Design the short shaft that brings belt power into a robot's wrist reducer at up to 8,000 rpm and 0.36 N m. All distances run inward from the outer face of its first bearing, a 12 x 21 x 5: the reducer's wave generator, 6.3 mm wide with an 8 mm bore and a flat 3.5 mm from the axis, starts at 6.0, a second bearing, 6 x 13 x 5, starts at 13.3, and the reducer ends at 22. Outside, an 8 mm bore pulley with a 2 mm keyway is drawn against the first bearing's inner ring by an M3 end screw, whose washer seats at −7.7; the belt runs at −5.3 and pulls sideways with about 70 N, none of which may reach the wave generator. The unit is sealed and greased, and 1,500 are made a year.

With the belt outside both bearings, the first one carries 70 × 21.1 / 13.3 = 111 N and the second 41 N. The wave generator between them sees only torque.

The shaft is turned from C45 and 26.3 mm long. A collar of 14 mm diameter, 1 mm wide, separates the first bearing from the wave generator and locates both. From there the seats step down to 8 and 6 mm, so each piece slides freely to its own press fit: 0.006 mm for the bearings and 0.01 mm for the wave generator. A flat 0.5 mm deep matches the generator's bore.

The pulley seat is a slide fit with a keyway 6 mm long and 1.2 mm deep. It ends 0.2 mm short of the washer, so the screw clamps the pulley and not the shaft's end.

Bending in the 8 mm seat is only about 10 MPa. The bearing bores set the sizes, not strength.

The part in OpenSCAD (millimetres):

```openscad
// Input shaft. Keyed seat of the pulley, head journal, collar, flatted seat of the wave generator and tail journal.
// z runs inward, and the outer face of the first bearing lies at z = 0.8.

$fn = 96;
eps = 0.01;

SPIGOT = 8;
HEAD_BEARING = [12, 21, 5];  // bore, outside diameter, width
TAIL_BEARING = [6, 13, 5];
INPUT_LIP = 0.8;
INPUT_COLLAR = 14;
COLLAR_WIDTH = 1;
WAVE_WIDTH = 6.3;
SHAFT_FLAT = 0.5;
INPUT_END = -6.7;
HEAD_END = INPUT_LIP + HEAD_BEARING[2];
WAVE_START = HEAD_END + COLLAR_WIDTH;
TAIL_START = WAVE_START + WAVE_WIDTH + 1;
TAIL_END = TAIL_START + TAIL_BEARING[2];

KEY_WIDTH = 2;
KEY_LENGTH = 6;
KEY_IN_SHAFT = 1.2;

END_SCREW = 3;
END_SCREW_PITCH = 0.5;
END_SCREW_DEPTH = 8;

TIGHT = 0.01;
BEARING_TIGHT = 0.006;
LEAD_IN = 0.5;      // chamfer
COLLAR_EDGE = 0.2;  // chamfer of the collar
TAP_RUNOUT = 2.5;   // pitches drilled past a thread

// A solid of revolution about z from [diameter, z] corners.
module turned(profile) {
    rotate_extrude()
        polygon([for (p = profile) [p[0] / 2, p[1]]]);
}

// Tapped hole that runs up from z = 0.
module tap_hole(d, pitch, depth) {
    translate([0, 0, -eps])
        cylinder(d = d, h = depth + eps);
    cylinder(d = d - pitch, h = depth + TAP_RUNOUT * pitch);
}

// Round-ended key, lying along x with its underside at z = 0.
module key(width, length) {
    linear_extrude(width)
        hull()
            for (side = [-1, 1])
                translate([side * (length - width) / 2, 0])
                    circle(d = width);
}

module shaft_body() {
    seat = SPIGOT - TIGHT;
    head = HEAD_BEARING[0] + BEARING_TIGHT;
    wave = SPIGOT + TIGHT;
    tail = TAIL_BEARING[0] + BEARING_TIGHT;
    end = TAIL_END + LEAD_IN;

    turned([
        [0, INPUT_END],
        // seat of the pulley
        [seat - 2 * LEAD_IN, INPUT_END],
        [seat, INPUT_END + LEAD_IN],
        [seat, INPUT_LIP + 0.3],
        // head journal
        [head, INPUT_LIP + 0.3],
        [head, HEAD_END],
        // collar
        [INPUT_COLLAR - 2 * COLLAR_EDGE, HEAD_END],
        [INPUT_COLLAR, HEAD_END + COLLAR_EDGE],
        [INPUT_COLLAR, WAVE_START - COLLAR_EDGE],
        [INPUT_COLLAR - 2 * COLLAR_EDGE, WAVE_START],
        // seat of the wave generator
        [wave, WAVE_START],
        [wave, TAIL_START],
        // tail journal
        [tail, TAIL_START],
        [tail, end - LEAD_IN],
        [tail - 2 * LEAD_IN, end],
        [0, end]
    ]);
}

difference() {
    shaft_body();

    // end screw
    translate([0, 0, INPUT_END])
        tap_hole(END_SCREW, END_SCREW_PITCH, END_SCREW_DEPTH);

    // keyway
    translate([SPIGOT / 2 - KEY_IN_SHAFT, 0, INPUT_END + 1 + KEY_LENGTH / 2])
        rotate([0, 90, 0])
            key(KEY_WIDTH, KEY_LENGTH);

    // flat for the wave generator
    translate([SPIGOT / 2 - SHAFT_FLAT, -INPUT_COLLAR / 2, WAVE_START])
        cube([INPUT_COLLAR, INPUT_COLLAR, TAIL_START - WAVE_START + eps]);
}
```
